Users open this lid by hand to change a robot's battery, and in between it must keep rain out of the electronics. It covers an opening of 226 × 308 mm in a flat deck and lands on four 12 mm seal-welded bosses with blind M5 threads, whose tops stand 2 mm above the deck at ±115 mm across and ±162 mm lengthwise; hand knobs 11 mm high hold it, and a 3 mm foam gasket is squeezed to 2 mm under it. Equipment rails begin 131 mm either side of centre, and payload plates may lie across them 20 mm above the deck; 200 a year are required.

The gasket seals only if the lid stays flat between knobs 324 mm apart. A 5 mm plate of 5052-H32 is about twelve times as stiff as 1.5 mm steel sheet, (5 / 1.5)³ × 69 / 206, and weighs 1.2 kg against 1.0 kg. It needs no folded rim, so it is simply cut by laser and powder coated.

At 250 × 348 mm it overlaps the opening by 12 mm at the sides and 20 mm at the ends, which gives the gasket its land. It keeps 6 mm from each rail. Lid and knobs rise 2 + 5 + 11 = 18 mm above the deck, so a payload plate clears them by 2 mm.

The four holes are 6.5 mm for M5, because the bosses are welded in and may sit slightly off. Corners have a 3 mm radius.

CAD program (CadQuery, mm):

```python
"""Hatch. z = 0 is its underside, which lies 2 mm above the deck."""

import cadquery as cq

BOTH = (1, -1)
LOOSE = {3: 4, 4: 5.3, 5: 6.5}  # where a screw meets a weldment
HATCH_W, HATCH_L, HATCH_T = 250, 348, 5
KNOB_X = 115
KNOB_Y = 162
KNOBS = [(sx * KNOB_X, sy * KNOB_Y) for sx in BOTH for sy in BOTH]


result = (
    cq.Workplane("XY")
    .rect(HATCH_W, HATCH_L)
    .extrude(HATCH_T)
    .edges("|Z")
    .fillet(3)
    .faces(">Z")
    .workplane(origin=(0, 0, HATCH_T))
    .pushPoints(KNOBS)
    .hole(LOOSE[5])
)
```
